A corrugated cable conduit, 34.5 mm outside, enters each end of a robot's hollow upper arm. It flexes at the joint there and must not creep along the arm. This part holds it against the inner side of a 7 mm iron wall. Two M6 × 16 screws come through that wall from outside, 54 mm apart, one on each side of the conduit. The part has to be brought in through a window 76 mm wide and 41 mm high. 800 a year are needed.

The screws come from outside, so the part itself must hold the threads. That rules out a bent strap with loose nuts, which nobody could reach. A block of 6061 aluminium, 12 × 68 × 39 mm, is milled from bar; it passes the 76 × 41 mm window with 2 mm to spare in height.

A U-shaped saddle, 34.5 mm wide, goes right through it. Its roof lies 34 mm above the wall, half a millimetre less than the conduit's diameter, so the block seats firmly on the iron while gripping the conduit lightly. 5 mm of metal remains over the saddle.

A smooth saddle would not surely keep the conduit from creeping: a few tenths of tolerance and of set in the conduit use up most of the half millimetre. So the saddle has a rib across the top of its roof, midway along the 12 mm, 1.5 mm wide and 1 mm high, which drops into a groove between two corrugations. Even with the whole half millimetre gone, it reaches 1 mm into the groove. The saddle is milled from both faces, to leave the rib standing.

Each leg is 16.75 mm thick and has an M6 thread from below. After the 7 mm wall, 9 mm of screw engages, one and a half diameters, which is enough in aluminium. At 12 mm the block leaves 3 mm on either side of the thread.

CAD program (CadQuery, mm):

```python
"""Conduit clamp."""

import math
import cadquery as cq

DRILL_POINT = 140
PITCH = 1  # M6

CLAMP_SPAN = 54
CONDUIT_D = 34.5
CLAMP_SIZE, CLAMP_SQUEEZE = (12, 68, 39), 0.5
RIB_W, RIB_L, RIB_H = 1.5, 14, 1  # across the saddle's roof, into a groove of the conduit; its ends run into the metal


def tapped(size, length):
    """Tapped hole for that length of screw, upwards from the origin."""
    r = (size - PITCH) / 2
    thread = length + 2 * PITCH
    depth = thread + 2 * PITCH
    point = r / math.tan(math.radians(DRILL_POINT / 2))
    return (
        cq.Workplane("XZ")
        .polyline([(0, 0), (size / 2, 0), (size / 2, thread), (r, thread), (r, depth), (0, depth + point)])
        .close()
        .revolve(360, (0, 0), (0, 1))
    )


piece = cq.Workplane("XY").box(*CLAMP_SIZE, centered=(True, True, False)).edges("|Z").fillet(2)

# saddle
r = CONDUIT_D / 2
saddle = (
    cq.Workplane("YZ")
    .moveTo(-r, -5)
    .lineTo(-r, r - CLAMP_SQUEEZE)
    .threePointArc((0, CONDUIT_D - CLAMP_SQUEEZE), (r, r - CLAMP_SQUEEZE))
    .lineTo(r, -5)
    .close()
    .extrude(CLAMP_SIZE[0], both=True)
)
piece = piece.cut(saddle)

for side in (-1, 1):
    piece = piece.cut(tapped(6, 10).translate((0, side * CLAMP_SPAN / 2, 0)))

# the rib, left standing when the saddle is milled
rib = (
    cq.Workplane("XY", origin=(0, 0, CONDUIT_D - CLAMP_SQUEEZE - RIB_H))
    .rect(RIB_W, RIB_L)
    .extrude(2 * RIB_H)
)
result = piece.union(rib)
```
